Design the clamp that holds a fibre cable's sheath where it enters a box. It stops the cable twisting and sliding; the main pull is taken elsewhere. Installers fit cables from 5 to 10 mm with the same piece and a screwdriver.

Datum: the flat seat below it, on the cable's axis, z up, in mm. The seat is 38 wide across the cable and 18 along it. A round bump, 1.2 high, lies under the cable. M3 threads are at 14 to either side of the axis and run from z 0 down to -2.5. The screws are M3 x 10, each on a wave washer 0.5 thick when flat. The floor is 8 below the seat.

An earth lug sits 25 from the axis. Conditions are dry and indoor, and there are four clamps in every box, so 20,000 a year.

The range of sheaths sets the arch. Its crown has a 6 mm inside radius, so a 10 mm sheath fits, and its underside stands 6 mm above the feet. Over the bump that leaves 4.8 mm, so a 5 mm sheath is gripped before the feet touch the seat.

On a 10 mm sheath the clamp rides 5.2 mm high. The M3 x 10 screws then still reach 2.3 mm below the seat's face, nearly the whole thread.

It is a strip of 2 mm DC01, 10 mm wide and 38 mm long, formed in a progressive die at 20,000 a year and zinc plated. The flanks slope at 50 degrees. The feet are flat out to the ends, so the washers sit square, with 3.4 mm holes for the screws. Free corners are rounded to 1.5 mm.

There is no hard stop on thick sheaths: the installer turns the screws only until the wave washers lie flat.

CAD program (OpenSCAD, mm):

```openscad
// Saddle.

$fn = 96;

CLEAR_3 = 3.4;  // clearance hole
CLAMP_L = 38;
CLAMP_HOLES = [-14, 14];
SADDLE_T = 2;
SADDLE_W = 10;
SADDLE_ANGLE = 50;
SADDLE_HEEL = 1;
SADDLE_CROWN = 6;
SADDLE_FLANK = 3.6;
SADDLE_SPAN = (SADDLE_HEEL + SADDLE_T + SADDLE_CROWN) * sin(SADDLE_ANGLE) + SADDLE_FLANK * cos(SADDLE_ANGLE);
CORNER = 1.5;  // of small stampings

// heights of the bend centres
HEEL_Z = SADDLE_T + SADDLE_HEEL;
CROWN_Z = HEEL_Z
    - (SADDLE_HEEL + SADDLE_T + SADDLE_CROWN) * cos(SADDLE_ANGLE)
    + SADDLE_FLANK * sin(SADDLE_ANGLE);

inner = SADDLE_CROWN;
outer = SADDLE_CROWN + SADDLE_T;

steps = 25;  // facets per bend
eps = 0.01;

// Point on the left heel bend, angle measured from its lowest point.
function heel(radius, angle) =
    [-SADDLE_SPAN + radius * sin(angle), HEEL_Z - radius * cos(angle)];

// Point on the crown bend, angle measured from its top to the left.
function crown(radius, angle) =
    [-radius * sin(angle), CROWN_Z + radius * cos(angle)];

// left half of the bent strip, its end left long for trimming
module half_strip() {
    polygon(concat(
        [[-CLAMP_L / 2 - eps, 0]],
        [for (i = [0 : steps]) heel(HEEL_Z, SADDLE_ANGLE * i / steps)],
        [for (i = [steps : -1 : 0]) crown(inner, SADDLE_ANGLE * i / steps)],
        [for (i = [0 : steps]) crown(outer, SADDLE_ANGLE * i / steps)],
        [for (i = [steps : -1 : 0]) heel(SADDLE_HEEL, SADDLE_ANGLE * i / steps)],
        [[-CLAMP_L / 2 - eps, SADDLE_T]]
    ));
}

// outline seen from above, with rounded corners
module outline() {
    offset(r = CORNER)
        square([CLAMP_L - 2 * CORNER, SADDLE_W - 2 * CORNER], center = true);
}

module saddle() {
    intersection() {
        rotate([90, 0, 0])
            linear_extrude(SADDLE_W + 2 * eps, center = true) {
                half_strip();
                mirror([1, 0]) half_strip();
            }
        translate([0, 0, -eps])
            linear_extrude(CROWN_Z + outer + 2 * eps)
                outline();
    }
}

module holes() {
    for (x = CLAMP_HOLES)
        translate([x, 0, -eps])
            cylinder(d = CLEAR_3, h = SADDLE_T + 2 * eps);
}

difference() {
    saddle();
    holes();
}
```
